Design the stud that carries a cam roller on our tilt-out wafer-cassette handler. The host's cam tilts the cradle by its rollers, and one roller may take up to 450 N, radially, at its mid-width.

Measure from the outer face of the cradle's aluminium cheek:

- The cheek has a plain 10 mm through hole. Its inner face slopes, so the hole is 18 to 20.5 mm deep. The yoke stands about 2.4 mm beyond, so nothing may project there.
- The roller occupies 1.5 to 16 mm. Its two bearings, 8 mm bore, lie at 2.5 to 8.5 and 10 to 16, with a spacer between. Their inner rings are 11.5 mm outside.
- An M5 × 12 countersunk screw, head 11.2 mm, holds the inner rings from outside.

Vacuum to 1e-5 mbar, 15 to 60 °C, no trapped gas, 200,000 exchanges. We need 300 a year.

The stud holds a 450 N roller on one side of an aluminium cheek. It is turned from 17-4PH, and its shank is ground.

The shank is pressed 0.045 mm tight into the 10 mm hole. At 60 °C the aluminium outgrows the steel by about 13e-6 × 10 × 40 = 0.005 mm, so the grip stays. At 17 mm long, it ends 1 mm inside the hole's shallow side.

A 15 mm collar seats on the cheek. Its rim is 0.8 thick, which leaves 0.7 to the roller. It blends into an 11 mm boss that touches only the bearing's inner ring.

The 7.98 mm journal slides into the bearings. Even with the tapped bore counted right up to the shoulder, bending is 450 × 6.25 / 42.2 = 67 MPa, low for this steel. The journal stops 2 mm inside the outer bearing, so the screw's cone presses on the ring and not on the stud.

The M5 thread is 11 deep, and its 4.2 mm core runs through as a vent.

The model, in CadQuery:

```python
"""Rear roller stud."""

import cadquery as cq

JACK_D = 6.35
CLAMP_D = 9.525
PITCH = {3: 0.5, 4: 0.7, 5: 0.8, 6: 1.0, JACK_D: 0.907, CLAMP_D: 1.588}
BEARING = {608: (8, 12.5, 22, 7), 698: (8, 11.5, 19, 6), 689: (9, 11.5, 17, 5), 63000: (10, 14.8, 26, 12)}  # bore, inner ring, outside, width
ROLLER_BORE, _, _, ROLLER_BEARING_W = BEARING[698]
RING_CHAMFER = 0.3
HEAD_CONE = 2  # a shaft ends so far inside the bearing that a countersunk screw holds
RING_SHOULDER_D = 11
END_THREAD = 11  # M5 in the end of a journal
SLIP = 0.02  # comes off a shaft that slides into its bore
EDGE = 0.5
CRADLE_X = 163.5
ROLLER_W = 14.5
ROLLER_X = 165
ROLLER_RIB = 1.5
STUD_COLLAR_D, STUD_RIM, STUD_FILLET, STUD_ROOT_R = 15, 0.8, 1.2, 0.25
STUD_SHANK_D, STUD_SHANK_L, STUD_PRESS = 10, (17, 7.5), 0.045  # rear and front; ground, and still tight in the aluminium at 60 C
ROLLER_FACE_X = ROLLER_X + ROLLER_W
STUD_SHOULDER_X, STUD_TIP_X = ROLLER_FACE_X - 2 * ROLLER_BEARING_W - ROLLER_RIB, ROLLER_FACE_X - HEAD_CONE

shank = STUD_SHANK_L[0]

shoulder, tip = STUD_SHOULDER_X - CRADLE_X, STUD_TIP_X - CRADLE_X
r_shank, r_collar, r_boss, r_journal = (STUD_SHANK_D + STUD_PRESS) / 2, STUD_COLLAR_D / 2, RING_SHOULDER_D / 2, (ROLLER_BORE - SLIP) / 2

stud = (
    cq.Workplane("XZ")
    .moveTo(0, -shank)
    .lineTo(r_shank - RING_CHAMFER, -shank)
    .lineTo(r_shank, 2 * RING_CHAMFER - shank)
    .lineTo(r_shank, 0)
    .lineTo(r_collar, 0)
    .lineTo(r_collar, STUD_RIM)
    .lineTo(r_boss + STUD_FILLET, STUD_RIM)
    .tangentArcPoint((-STUD_FILLET, STUD_FILLET))
    .lineTo(r_boss, shoulder)
    .lineTo(r_journal + STUD_ROOT_R, shoulder)
    .tangentArcPoint((-STUD_ROOT_R, STUD_ROOT_R))
    .lineTo(r_journal, tip - EDGE)
    .lineTo(r_journal - EDGE, tip)
    .lineTo(0, tip)
    .close()
    .revolve(360, (0, 0, 0), (0, 1, 0))
    .faces(">Z")
    .workplane(origin=(0, 0, tip))
    .cboreHole(5 - PITCH[5], 5, END_THREAD)
)

result = stud
```
